The lower leg of a robot is two upright plates with cross pieces between them. One design serves in two places: the upper piece also carries the knee's bracket.

Datum: the centre of the part; x across the leg, y fore and aft, z up.

- The plates' inner faces lie at x ±53. Each is 10 mm thick, with 9 mm countersunk holes at y ±11, z ±18.
- The bracket's foot, 100 × 66 mm, rests at z 28. It has 9 mm holes at x ±38, y ±24, with 10 mm of metal under the screw heads. Two 4 mm locating pins stand 5 mm out of it at x 0, y ±29; the one at y 29 is a diamond pin, which takes up an error in the holes' distance.
- The knee drive puts up to 600 N m about x into the bracket for short times.
- A cable bundle, with plugs up to 16 × 8 mm, passes down the middle.
- Low mass counts. Indoors; 100 a year.

The two sides must be parallel and the top square to them, and all three are full of threads, so I mill a block of 6061, 106 × 66 × 56 mm.

A window of 54 × 50 mm runs through it from top to bottom. The cables pass there, and it takes out 0.39 kg of 1.06. Its 11 mm corner radii suit a stout cutter.

The remaining walls follow the threads. The 26 mm ends hold M8 threads 17 mm deep from the side and 18 mm deep from above, with 5 mm of metal between them. The 8 mm walls hold the reamed pin holes.

At 600 N m the bracket pulls on two screws, 57 mm from its far edge: 600 / (2 × 0.057) = 5.3 kN each, which 15 mm of M8 thread in 6061 carries. If both plates share the moment, each side screw sees about 3.6 kN.

The part in OpenSCAD (millimetres):

```openscad
// Shank block.

$fn = 96;
eps = 0.01;

PITCH = 1.25;  // of the M8 thread
H7 = 0.01;  // a reamed or bored hole stands this much over its name

PIN = 4;  // diameter of the frame's dowels, which stand out by 5, half their length

LEG_OUT = 53;
FOOT = [100, 66, 18];
FOOT_SCREWS = [for (x = [-38, 38], y = [-24, 24]) [x, y]];
FOOT_PINS = [[0, -29], [0, 29]];
BLOCK_H = 56;
BLOCK_SCREWS = [for (y = [-11, 11], z = [-18, 18]) [y, z]];

// Hole that goes down from the origin.
module drill(d, depth) {
    translate([0, 0, -depth])
        cylinder(d = d, h = depth + eps);
}

// Blind thread, with the core hole three pitches deeper.
module tap(m, depth) {
    drill(m, depth);
    drill(m - PITCH, depth + 3 * PITCH);
}

// Blind, reamed hole for those dowels: under size where they are pressed in, over size where they locate.
module pin_hole(over) {
    depth = PIN + 1 + (over > 0 ? 1 : 0);
    drill(PIN + over, depth);
    drill(PIN - 0.2, depth + 1.3);
}

module rectangle_rounded(size, r) {
    offset(r = r)
        square([size[0] - 2 * r, size[1] - 2 * r], center = true);
}

module shank_block() {
    difference() {
        cube([2 * LEG_OUT, FOOT[1], BLOCK_H], center = true);

        linear_extrude(height = 2 * BLOCK_H, center = true)
            rectangle_rounded([54, 50], 11);

        for (p = FOOT_SCREWS)
            translate([p[0], p[1], BLOCK_H / 2])
                tap(8, 18);

        for (p = FOOT_PINS)
            translate([p[0], p[1], BLOCK_H / 2])
                pin_hole(H7);

        for (way = [1, -1], p = BLOCK_SCREWS)
            translate([way * LEG_OUT, p[0], p[1]])
                rotate([0, way * 90, 0])
                    tap(8, 17);
    }
}

shank_block();
```
